The mop of a floor robot needs at least 150 ml of water, in a tank that lifts straight up and out to be filled at the tap.

Datum: the outlet coupling's axis at the chassis floor; x toward the robot's middle, y rearward. What is left for you:

- a dust bin at x = 12.8
- a wheel housing that fills the corner x < -18.3, y < 17, its upright edge rounded to 3
- the shell's lining, radius 147 about (61, -54)
- a screw tower, 11.6 thick, at (5, 77)
- a moving roller unit ahead of y = -15
- a cover 62 above the floor.

A separate lid, 1.8 thick, closes the top watertight. At the datum goes a bought slit valve for a 7 mm hole in a 1.6 wall; inside, its snap rim is 8.2 across and needs a flat seat. Owners want to see the level. Plan on 50,000 a year.

The room left is an angled corner, and a plain box in it would miss the 150 ml. So the outline follows the neighbours: straight along the bin, stepped round the wheel housing, and in two facets along the shell. At 58.4 mm high it holds about 3,010 mm² × 56.8 mm = 171 ml before the lid takes its part.

Clear ABS shows the level. The tank is moulded open at the top with a straight pull. Its sides narrow downward by 1°, which frees it from the mould and also from its neighbours when it is lifted.

Walls and floor are 1.6, as the valve asks. The outline's corners are rounded to 5 and the inside floor edge to 1, so it rinses clean. The valve sits close to the front wall, where that rounding would tilt its snap rim; a flat of 8.6 round the hole cuts it away.

The model, in FreeCAD:

```python
"""Water tank. It lifts out beside the bin to be filled and rinsed; the valve in its floor then shuts.
Drawn from the robot's middle, at the ground it runs on; the brief's datum lies at (-61, 54, 14)."""

import math
import FreeCAD as App
import Part
from FreeCAD import Vector

WALL = 2
DRAFT = 1
CORNER = WALL / 2  # radius of the inside corners between moulded walls
FLOOR = 12  # underside of the chassis
FLOOR_TOP = FLOOR + WALL
TANK = [(-49.6, 47), (-49.6, 125), (-76, 125), (-106, 100), (-124, 72), (-78.5, 72), (-78.5, 47)]
TANK_TOP = 72.4
TANK_OUTLET = (-61, 54)
VALVE_D = 7


def outline(points, r):
    """The rounded corners of a counterclockwise polygon: centre, outward normals of the sides before
    and after, and radius, which is negative at a hollow corner."""
    corners = []
    for i, p in enumerate(points):
        before, here, after = Vector(*points[i - 1]), Vector(*p), Vector(*points[(i + 1) % len(points)])
        u, v = (here - before).normalize(), (after - here).normalize()
        m, n = Vector(u.y, -u.x, 0), Vector(v.y, -v.x, 0)
        radius = math.copysign(r, m.cross(n).z)
        corners.append((here - (m + n) * (radius / (1 + m.dot(n))), m, n, radius))
    return corners


def section(corners, inset, z):
    """The outline's face at height z, moved inwards by inset."""
    up = Vector(0, 0, z)
    edges = []
    for i, (c, m, n, radius) in enumerate(corners):
        c2, m2, _, radius2 = corners[(i + 1) % len(corners)]
        middle = (m + n).normalize()
        first, mid, last = [c + d * (radius - inset) + up for d in (m, middle, n)]
        edges.append(Part.Arc(first, mid, last).toShape())
        edges.append(Part.makeLine(last, c2 + m2 * (radius2 - inset) + up))
    return Part.Face(Part.Wire(edges))


def drafted(corners, inset, start, end, draft=DRAFT):
    """The outline, moved inwards by inset at start, extruded to end and narrowing by draft."""
    end_inset = inset + abs(end - start) * math.tan(math.radians(draft))

    def ends(c, normal, radius):
        return (c + normal * (radius - inset) + Vector(0, 0, start),
                c + normal * (radius - end_inset) + Vector(0, 0, end))

    faces = [section(corners, inset, start), section(corners, end_inset, end)]
    for i, (c, m, n, radius) in enumerate(corners):
        c2, m2, _, radius2 = corners[(i + 1) % len(corners)]
        side = Part.makeLine(*ends(c, m, radius))
        faces.append(side.revolve(c, m.cross(n), math.degrees(m.getAngle(n))))
        a, b = ends(c, n, radius)
        d, e = ends(c2, m2, radius2)
        faces.append(Part.Face(Part.makePolygon([a, d, e, b, a])))
    return Part.makeSolid(Part.makeShell(faces))


def basin(corners, inset, start, end):
    """The room of a pocket, with the corners round its floor rounded."""
    room = drafted(corners, inset, start, end)
    floor_edges = [e for e in room.Edges if all(abs(v.Z - end) < 1e-4 for v in e.Vertexes)]
    return room.makeFillet(CORNER, floor_edges)


def hole(d, at, start, end):
    return Part.makeCylinder(d / 2, end - start, Vector(at[0], at[1], start))


tank_outline = outline(TANK, 5)

tank = drafted(tank_outline, 0, TANK_TOP, FLOOR_TOP)
tank = tank.cut(basin(tank_outline, 1.6, TANK_TOP, FLOOR_TOP + 1.6))
tank = tank.cut(hole(VALVE_D + 1.6, TANK_OUTLET, FLOOR_TOP + 1.6, FLOOR_TOP + 1.6 + CORNER))  # the valve's snap rim lies flat
tank = tank.cut(hole(VALVE_D, TANK_OUTLET, FLOOR_TOP, FLOOR_TOP + 1.6))

result = tank.removeSplitter()
Part.show(result)
```
